Three lugs carry the hinge of a tipping mortar plate along the front of a steel beam. Each is welded to the beam.

Datum is the hinge axis.

- Beam: its front face is 4 mm behind the axis, its top 9 mm below it. It is 50 mm high, its edges rounded to a radius of 3 mm.
- A flanged plastic bush is pressed into each lug: 14 mm outside, 8 mm long under the flange, flange 20 mm across. A 12 mm rod turns in it.
- A sheet deck lies 69 mm below the axis; stay above it.
- Load: the mortar may heap up at one end and put 600 N on a single lug, in any direction square to the axis.
- Fresh mortar daily, then a hose. 600 a year.

Mortar and water would get under paint at a hinge that is scraped clean every day, so the lug is 304. The bush fixes two sizes: the plate is 8 mm thick, as long as the bush's body, and the eye is 21 mm across, just over its flange.

Below the eye, a strip 12 mm deep runs down the beam's front face, giving a weld along the whole flat of that face, 44 mm. It ends 67 mm below the axis, 2 mm clear of the deck.

The critical section is at the top of that flat, where the beam's rounded edge begins. A horizontal 600 N, 12 mm above it, makes 7.2 N m on 192 mm³: 37.5 MPa. The outline is laser-cut and the hole then reamed to 14 mm, because a laser-cut bore is too rough for a press fit.

CAD program (CadQuery, mm):

```python
"""Hinge lug."""

import cadquery as cq

THICK = 8
DECK = 440
HEAD_BEAM_Y = (295, 320)
HINGE = (291, 509)
HINGE_BUSH_D = 14


def side_view(x=0, origin=(0, 0)):
    """A workplane drawn on in y and z, for a piece whose own origin is at origin."""
    return cq.Workplane("YZ", origin=(x, -origin[0], -origin[1]))


def window(plane, across, up):
    """A rectangle between two pairs of limits."""
    return plane.moveTo(sum(across) / 2, sum(up) / 2).rect(
        abs(across[1] - across[0]), abs(up[1] - up[0])
    )


lug = (
    window(side_view(0, HINGE), (HINGE[0] - 8, HEAD_BEAM_Y[0]), (DECK + 2, HINGE[1]))
    .extrude(THICK / 2, both=True)
    .edges("|X")
    .fillet(2)
)
eye = side_view(0, HINGE).moveTo(*HINGE).circle(21 / 2).extrude(THICK / 2, both=True)
bore = side_view(0, HINGE).moveTo(*HINGE).circle(HINGE_BUSH_D / 2).extrude(THICK, both=True)

result = lug.union(eye).cut(bore)
```
